Under a pressed-in module cage, this part closes the bay from below and carries the module, which a heat sink presses down with 20 N. Measured in mm from the mouth (y), the centreline (x) and the board's top (z), the cage's 0.25 thick side walls have outer faces at x ±9.625 and lower edges at z 0.55, cut back to z 0.85 at this part's flanges and for 0.3 beside them, and to z 1.35 round the right-hand pins; upward-pointing tabs, 1.7 wide and 0.35 proud, end at z 2.83, at y 8.9 and 25.9 on the left and 8.9 and 21.7 on the right; pins with 2.4 wide shoulders hang from the walls at y 12.7, 21.7, 30.7 and 39.7 left, and 17.2, 26.2 and 35.2 right; a connector needs everything behind y 43.3; and two foil clips stake in at x ±4.2, y 0.7. The walls can move in by 0.4 during assembly, the cage works indoors, and 500,000 are made yearly.

The floor must stay up even if a weld fails, so it hangs on the walls' tabs as well. It is hard nickel silver strip, 0.25 mm, from a progressive die, 43 mm long to clear the connector.

Flanges fold up outside the walls with 0.02 mm of play: two ears on the left, and one ear and three laps on the right. Two windows a side snap over the tabs, with 0.05 mm of play at the end that bears. The laps fill the spaces between the right-hand pins and give room for laser spots into the wall, which stiffen the floor under the 20 N.

Cut-outs 3.8 mm wide clear the right-hand pins. The left edge stays 0.45 mm inside the wall, so the pins there can move in 0.4 mm as the ears snap on. Five lugs reach under the walls' lower edges; they set the height of the bay and are welded there.

The model, in CadQuery:

```python
"""Bottom plate. Here z = 0 is at the tips of the cage's pins, 2.2 below the board's top."""

from math import cos, radians, sin
import cadquery as cq

T = 0.25
R = 0.3
GAP = 0.02  # where two sheets lap
RELIEF = 0.3  # beside and behind the bends
CORNER = 0.15  # radius of the punches' corners
NEAR, FAR = -1, 1  # the two sides, in x
BAY_W, BAY_H = 18.75, 8.9
POSTS_Y = 47.3
SEATED, PIN_L = 9.7, 2.2  # above and below the board's top face
TOP = PIN_L + SEATED
ROOF = TOP - T
SIDE = BAY_W / 2
FLOOR = ROOF - BAY_H
LAP = SIDE + T + GAP  # inside face of the ears and flaps
PITCH, SHORT_STEP, LONG_STEP = 9, 3.1, 7.6  # a row's last two pins stand a step before and a step behind the posts
PINS = {side: [POSTS_Y - before - i * PITCH for i in reversed(range(4))] + [POSTS_Y + behind]
        for side, before, behind in ((NEAR, LONG_STEP, SHORT_STEP), (FAR, SHORT_STEP, LONG_STEP))}
LOCK_PLAY, LOCK_END = 0.15, 0.05  # round a tab in its window, and at the end that bears
FLOOR_L, NEST_W, NEST_X, NEST_END = 43, 3.8, 4.6, 42  # a nest is cut out round each far pin
NESTS = [(y - NEST_W / 2, y + NEST_W / 2) for y in PINS[FAR][:3]]
NOTCH_W, NOTCH_X = 2, -6.7  # opposite the first far pin
FIRST_EAR_Y, EAR_W, EAR_TOP = 8.9, 3.4, 6
EAR_Y = {NEAR: (FIRST_EAR_Y, 25.9), FAR: (FIRST_EAR_Y, PINS[FAR][0] + PITCH / 2)}
EAR_LOCK, EAR_LOCK_Z = (1.7, 1.3, 16), 4.4
FIRST_EAR = FIRST_EAR_Y - EAR_W / 2
EARS = [(y - EAR_W / 2, y + EAR_W / 2) for y in EAR_Y[NEAR]]
LAPS = list(zip([y1 for _, y1 in NESTS], [y0 for y0, _ in NESTS[1:]] + [NEST_END]))  # each takes four laser spot welds through to the far wall
FLANGES = {NEAR: EARS, FAR: [EARS[0], *LAPS]}
LUGS, LUG_OUT = {NEAR: [(14.4, 16.2), (18.2, 20), (32.4, 38), (41.4, FLOOR_L)], FAR: [(EARS[0][1] + 2 * RELIEF, NESTS[0][0])]}, 0.1
PIN_ROOM = 0.45  # between floor and near pins: the walls are pinched in to start the flanges, and give as the ears ride over the tabs
SPRING_X = 4.2
SEAT_Y, SEAT_W, SEAT_L = 0.7, 1.05, 0.6  # the foil clips' holes in the floor, whose front edges they bear on


def patch(x0, x1, y0, y1, radius=0):
    """A rectangle of floor sheet between four edges."""
    sheet = (
        cq.Workplane("XY", origin=((x0 + x1) / 2, (y0 + y1) / 2, FLOOR))
        .rect(abs(x1 - x0), abs(y1 - y0))
        .extrude(-T)
    )
    return sheet.edges("|Z").fillet(radius) if radius else sheet


def lock_window(side, y, w, l, rise):
    """Takes a lanced tab that points up; under load the tab's end bears on its edge."""
    z0 = -l / 2 - LOCK_PLAY
    z1 = l * cos(radians(rise)) - l / 2 + T / 2 * sin(radians(rise)) + LOCK_END
    return (
        cq.Workplane("YZ", origin=(side * LAP, y, EAR_LOCK_Z + (z0 + z1) / 2))
        .rect(w + 2 * LOCK_PLAY, z1 - z0)
        .extrude(side * T)
        .edges("|X")
        .fillet(CORNER)
    )


def bend(centre, start, axis, span, radius=R):
    """A quarter turn of sheet about an axis, from the direction start on, over the span."""
    a, b = span
    outer, c = radius + T, cos(radians(45))
    return (
        cq.Workplane(cq.Plane(centre, start, axis))
        .workplane(offset=a)
        .moveTo(radius, 0)
        .lineTo(outer, 0)
        .threePointArc((outer * c, outer * c), (0, outer))
        .lineTo(0, radius)
        .threePointArc((radius * c, radius * c), (radius, 0))
        .close()
        .extrude(b - a)
    )


def floor():
    """The flat sheet with its lugs and cut-outs; the connector comes in behind it."""
    sheet = patch(PIN_ROOM - SIDE, NEST_X, 0, FLOOR_L).edges("|Z").edges(">X and >Y").fillet(2 * R)
    sheet = sheet.union(patch(-SIDE - T, SIDE + T, 0, FIRST_EAR - 2 * RELIEF, CORNER))
    sheet = sheet.union(patch(0, SIDE - PIN_ROOM, 0, NESTS[0][0]))
    for side in (NEAR, FAR):
        for span in LUGS[side]:
            sheet = sheet.union(patch(0, side * (LAP + LUG_OUT), *span, CORNER))
        for span in FLANGES[side]:
            sheet = sheet.union(patch(0, side * (LAP - R), *span))
    sheet = sheet.cut(patch(-LAP, NOTCH_X, PINS[FAR][0] - NOTCH_W / 2, PINS[FAR][0] + NOTCH_W / 2, CORNER))
    for x in (-SPRING_X, SPRING_X):
        sheet = sheet.cut(patch(x - SEAT_W / 2, x + SEAT_W / 2, SEAT_Y - SEAT_L / 2, SEAT_Y + SEAT_L / 2, T / 2))
    return sheet


def flange(side, span):
    """Upright sheet over the span, with its top corners rounded."""
    a, b = span
    return (
        cq.Workplane("YZ", origin=(side * LAP, (a + b) / 2, (FLOOR + R + EAR_TOP) / 2))
        .rect(b - a, EAR_TOP - FLOOR - R)
        .extrude(side * T)
        .edges("|X and >Z")
        .fillet(R)
    )


result = floor()
for side, start in ((NEAR, (0, 0, -1)), (FAR, (1, 0, 0))):
    for span in FLANGES[side]:
        result = result.union(bend((side * (LAP - R), 0, FLOOR + R), start, (0, 1, 0), span))
        result = result.union(flange(side, span))
    # the ears' windows take the wall's tabs
    for y in EAR_Y[side]:
        result = result.cut(lock_window(side, y, *EAR_LOCK))
```
